A wire loop presses the paper down in a binder. In its middle, two parallel strands of 1.5 mm spring wire run 3.2 mm apart, centre to centre, and stay parallel for 10 mm either side of mid-length. The wire's two ends butt at mid-length in one of the strands, with a gap of 0.2 mm.

Design the piece that covers these ends and keeps the strands from spreading. It goes on after the loop is bent and plated, and must not come off. Paper lies directly under it and fingers push on top, so nothing sharp may show. Dry indoor use; 500,000 a year.

At this volume a small stamping, closed by one crimp, is the quickest way to tie two wires together. I use soft DC01 strip, 0.35 mm thick, which folds tightly without cracking.

It starts as a channel with its back across both strands. The crimp curls each leg round its wire, at an inside radius of 0.75 mm to match, and back underneath until the two edges almost meet, 0.2 mm apart. So the sleeve closes round the pair, and neither strand can move outward. Closed, the sleeve is 5.4 mm wide and 2.2 mm high.

Its 18 mm length covers the butt joint by 9 mm each way, and stops 1 mm short of where the strands begin to part. The channel is tumbled first, because its edges end up next to the paper, and then blackened.

The part in CadQuery (millimetres):

```python
"""Sleeve. A channel whose legs are crimped under both strands."""

import cadquery as cq

STRIP = 0.35
LOOP_WIRE = 1.5
WAIST = 3.2
SLEEVE_L, SEAM = 18, 0.2

r = (LOOP_WIRE + STRIP) / 2
sleeve = (
    cq.Workplane("XZ")
    .slot2D(WAIST + LOOP_WIRE + 2 * STRIP, LOOP_WIRE + 2 * STRIP)
    .slot2D(WAIST + LOOP_WIRE, LOOP_WIRE)
    .extrude(SLEEVE_L / 2, both=True)
)
seam = cq.Workplane("XY").box(SEAM, SLEEVE_L + 2, 2 * STRIP).translate((0, 0, -r))

result = sleeve.cut(seam)
```
